- What it does: keeps a spring on the tail of a glass stopcock plug. Fingers alone must fit and remove it, from the side.
- Datum: the tail's axis, at the groove's outer flank. The tail is 10 mm across and ends 4 mm beyond the datum.
- The groove has an 8 mm root and is 1.5 mm wide, with 0.5 mm radii at the root.
- The spring's last turn, 10.5 mm inside and 12.5 mm outside, presses toward the datum. Its face must be held 1 mm from the datum to keep its set force.
- Load: 6.2 N along the tail, and 17 N when the plug is pulled until the spring is solid.
- It must not drop off when the funnel is shaken.
- Surroundings: dry, with odd splashes of dilute acid; 121 °C in the autoclave.
- Yearly need: 4,000.

The 1 mm between spring and flank sets the thickness, so I bend the clip from 1 mm stainless spring wire. Round wire also suits the groove's 0.5 mm root radii. It is tumbled and passivated.

The form is a hairpin, 24 mm long:

- **Bows:** each leg wraps the 8 mm root from 50° below the axis to 20° above it.
- **Waist:** above the bows the legs close to 7.2 mm, so they must spread by 0.8 mm to let go. That should take about 6 N, to be tested.
- **Throat:** below the bows they close to 3.4 mm, which stops the clip when it is pushed home.
- **Tips:** flared by 5° to a gap of 9 mm, they lead on to the root.
- **Eye:** it stands 6 mm out from the tail, for finger and thumb to pull on.

In the bows the wire is flush with the tail, so the spring bears on the legs where they leave it. The tightest bends are 1.5 mm inside.

The part in build123d (millimetres):

```python
"""Clip. A hairpin: an eye to pull, a narrow throat that stops it on the groove, a bow in each leg, and flared tips as a lead-in.

The origin is on the tail's axis at mid-wire, 0.5 mm from the datum toward the spring. The tips point up, to +Y.
"""

from math import acos, cos, degrees, radians, sin, tan
from build123d import *

GROOVE_D = 8
WIRE = 1
CLIP_BELOW, CLIP_ABOVE = 11, 13
CATCH_ANGLE, STOP_ANGLE = 20, 50  # the bows wrap the groove so far above and below its axis
BEND_R, FLARE_ANGLE = 2, 5
BOW_R = (GROOVE_D + WIRE) / 2
KNEE_OUT, KNEE_DOWN = (BOW_R + BEND_R) * cos(radians(STOP_ANGLE)), (BOW_R + BEND_R) * sin(radians(STOP_ANGLE))
EYE_H = CLIP_BELOW - WIRE / 2 - KNEE_DOWN
EYE_R = (KNEE_OUT**2 + EYE_H**2 - BEND_R**2) / (2 * (EYE_H + BEND_R))  # tangent to both knees
EYE_ANGLE = degrees(acos(KNEE_OUT / (EYE_R + BEND_R)))  # by which the eye closes past a half circle
WAIST_Z = (BOW_R + BEND_R) * sin(radians(CATCH_ANGLE))
TIP_L = (CLIP_ABOVE - WAIST_Z) / cos(radians(FLARE_ANGLE)) - BEND_R * tan(radians(FLARE_ANGLE))

with BuildPart() as clip:
    with BuildLine() as path:
        eye = JernArc((0, WIRE / 2 - CLIP_BELOW), (1, 0), EYE_R, 90 + EYE_ANGLE)
        knee = JernArc(eye @ 1, eye % 1, BEND_R, -EYE_ANGLE - STOP_ANGLE)
        bow = JernArc(knee @ 1, knee % 1, BOW_R, STOP_ANGLE + CATCH_ANGLE)
        waist = JernArc(bow @ 1, bow % 1, BEND_R, -CATCH_ANGLE - FLARE_ANGLE)
        tip = PolarLine(waist @ 1, TIP_L, 90 - FLARE_ANGLE)
        mirror(about=Plane.YZ)
    with BuildSketch(Plane(tip @ 1, z_dir=tip % 1)):
        Circle(WIRE / 2)
    sweep(path=path.wire())

result = clip.part
```
